- Clamps a waist belt to the frame of a back-worn suit, from the wearer's side.
- Datum: the middle of four M5 screws, 28 to each side, 9 above and below. Their heads are 9.5 mm across and 2.75 high.
- Under it: a 1.5 mm ABS stiffener and 2 mm of belt cloth, on a flat spacer 84 x 34 mm with an opening of 42 x 26 in its middle.
- Over it: 8 mm of foam with a window, then the wearer's lower back. Plate and heads must stay below the foam's face.
- The belt hangs about 310 N on this joint and pulls it forward with up to 250 N.
- Sweat. 100 a year.

Four screw heads alone would press on less than 200 mm² of plastic and cloth, and would sink in or tear out. The plate spreads their clamping over the spacer's rim, some 1,650 mm², and the belt is held there by friction.

I give it the spacer's outline, 84 x 34 mm, so it presses on the whole of that rim. Each hole is 5.5 mm, for M5.

At 2 mm thick, plate and heads stand 4.75 mm high. That keeps them 3.25 mm below the foam's face, away from the back.

It's a flat laser cut in 5052-H32. The corners have a 6 mm radius, and tumbling rounds the edges, so nothing cuts the belt or the foam. Paint protects it from sweat.

CAD program (CadQuery, mm):

```python
"""Belt plate."""

import cadquery as cq

CLEAR = {3: 3.4, 4: 4.5, 5: 5.5}
CROSS_TOP = 347
BELT_SCREWS, BELT_PLATE, CLAMP_T = [(y, z) for y in (-28, 28) for z in (321, 339)], (-42, 42, 313, CROSS_TOP), 2


def make_belt_plate():
    """Clamps stiffener and belt to the spacer. The middle of the four screws is at X 0, Y 330; Y points up, and Z from the stiffener to the wearer."""
    x0, x1, y0, y1 = BELT_PLATE
    return (
        cq.Workplane("XY")
        .box(x1 - x0, y1 - y0, CLAMP_T, centered=False)
        .translate((x0, y0, 0))
        .edges("|Z")
        .fillet(6)
        .faces(">Z")
        .workplane(origin=(0, 0, 0))
        .pushPoints(BELT_SCREWS)
        .hole(CLEAR[5])
    )


result = make_belt_plate()
```
